A rack of three shelves holds eight glass tubes in a water bath at up to 90 °C. This is its right end plate, 200 a year. y from the front of the instrument, z from the bench.

- It carries half the full rack, about 25 N.
- It stands on a sheet at z 58, in two slots of 2.2 x 11 mm at y 42 and 182. The bath's floor lies at z 45.
- Shelf ends reach from y 27 to 197. Each is held by M3 screws at y 52 and 172; heights z 88.5, 157 and 196.
- For other tubes, shelves can also be screwed on at z 98, 107 and 141.
- Eight 2 mm sensor leads, side by side over 19 mm, pass through at y 116, z 70.
- A strap over the leads is screwed on at y 103 and 129, z 214, with press-in M3 nuts in this plate.
- Water must circulate; the rack passes a mouth from y 25 to 199, whose side lies 7.5 mm beyond this plate.

25 N is nothing for a steel plate, so hot water and handling decide: 304 stainless, 1.5 mm thick, laser-cut, deburred and passivated. It stays flat, as the shelves bring their own bent tabs.

The plate is 170 mm wide and reaches from z 58 to 222, with 2 mm to spare front and rear in the mouth. Two feet, 10 mm wide and 5 mm long, taper to 6 mm so that they find their slots front to rear when the rack is lowered blind. They end 8 mm above the floor. Sideways they have no taper and only 0.35 mm to spare on each side, so the rack is slid across until it drops in.

Two upright slots of 90 x 19 mm let the water through between the screw columns. All six heights get 3.4 mm holes, in three columns. The leads have a 26 x 12 mm window with rounded corners, and the strap's nuts are pressed into 4.2 mm holes. These nuts must be the hardened stainless kind made for stainless sheet, as ordinary ones don't bite into 304. The top corners are rounded for the hands that hold it once it is out and cool. In the bath the plate gives them no hold: the 7.5 mm beside it are too narrow for a finger, and the steel can be at 90 °C. So the rack is lifted by hooks, in two 10 mm holes at y 60 and 164, z 213. These lie clear of the strap, with 4 mm of steel above them, and each carries about 12.5 N.

The left end's designer is asked for the same two holes. The lead engineer is asked to have two lifting handles supplied with the instrument, one for each end: two hooks of 4 mm wire, 104 mm apart, with a plastic grip 100 mm above them. The hooks go in from the tubes' side and may stand out 6 mm beyond the plate, so that they pass the mouth.

The part in build123d (millimetres):

```python
"""Right rack end."""

import math
from build123d import *

GUARD_TOP, RACK_T = 58, 1.5
RACK_Y = (27, 197)
RACK_TOP = 222
RACK_MID = sum(RACK_Y) / 2
SENSOR_SHELF_Z, SHELF_Z, TAB_HOLE = 82, (165, 204), 8
RACK_HOLE_Y = [RACK_MID - 60, RACK_MID, RACK_MID + 60]
RACK_SCREW_Z = [SENSOR_SHELF_Z - RACK_T + TAB_HOLE, *[z - TAB_HOLE for z in SHELF_Z]]
RACK_FEET_Y = [RACK_MID - 70, RACK_MID + 70]
HOOK_HOLES, HOOK_HOLE_D = [(RACK_MID - 52, 213), (RACK_MID + 52, 213)], 10  # (y, z)
STRAP_Y = 116
STRAP_SCREW_Z = 214
STRAP_SCREW_Y = [STRAP_Y - 13, STRAP_Y + 13]
CLINCH_HOLE = {3: 4.2, 4: 5.4, 5: 6.4}
ADD, CUT = Mode.ADD, Mode.SUBTRACT
SIDE = Plane.YZ


def outline(corners):
    """A sketch from its corners (u, v) or (u, v, radius)."""
    points, runs = [Vector(c[0], c[1]) for c in corners], []
    for k, (p, c) in enumerate(zip(points, corners)):
        back, on = (points[k - 1] - p).normalized(), (points[(k + 1) % len(points)] - p).normalized()
        r, half = c[2] if len(c) > 2 else 0, math.radians(back.get_angle(on)) / 2
        runs.append([p + back * (r / math.tan(half)), p + (back + on).normalized() * (r / math.sin(half) - r), p + on * (r / math.tan(half))] if r else [p])
    edges = []
    for run, after in zip(runs, runs[1:] + runs[:1]):
        edges += [Edge.make_three_point_arc(*run)] if len(run) == 3 else []
        edges += [Edge.make_line(run[-1], after[0])] if (after[0] - run[-1]).length > 1e-6 else []
    return Face(Wire(edges))


def prism(plane, sketch, span, mode=ADD):
    """Extrudes a sketch over a span of the remaining product axis."""
    way = Vector(*map(abs, plane.z_dir))
    extrude(Pos(way * min(span)) * (plane * sketch), abs(span[1] - span[0]), dir=way, mode=mode)


right = True

with BuildPart() as part:
    prism(SIDE, outline([(RACK_Y[0], GUARD_TOP), (RACK_Y[1], GUARD_TOP), (RACK_Y[1], RACK_TOP, 4), (RACK_Y[0], RACK_TOP, 4)]), (0, RACK_T))
    for y in RACK_FEET_Y:
        prism(SIDE, outline([(y - 5, GUARD_TOP), (y - 5, GUARD_TOP - 2), (y - 3, GUARD_TOP - 5), (y + 3, GUARD_TOP - 5), (y + 5, GUARD_TOP - 2), (y + 5, GUARD_TOP)]), (0, RACK_T))
    with BuildSketch(SIDE):
        with Locations((RACK_MID, 110)):
            with GridLocations(64, 1, 2, 1):
                SlotOverall(90, 19, rotation=90)
        with Locations(*[(y, z) for y in RACK_HOLE_Y for z in (*RACK_SCREW_Z, 98, 107, 141)]):  # shelf heights for the other tube sizes
            Circle(1.7)
        with Locations(*HOOK_HOLES):  # hooks lift the hot rack here, at both ends
            Circle(HOOK_HOLE_D / 2)
        if right:
            with Locations((STRAP_Y, 72)):  # the sensor leads pass here
                RectangleRounded(26, 12, 3)
            with Locations(*[(y, STRAP_SCREW_Z) for y in STRAP_SCREW_Y]):
                Circle(CLINCH_HOLE[3] / 2)
    extrude(amount=RACK_T, mode=CUT)

result = part.part
```
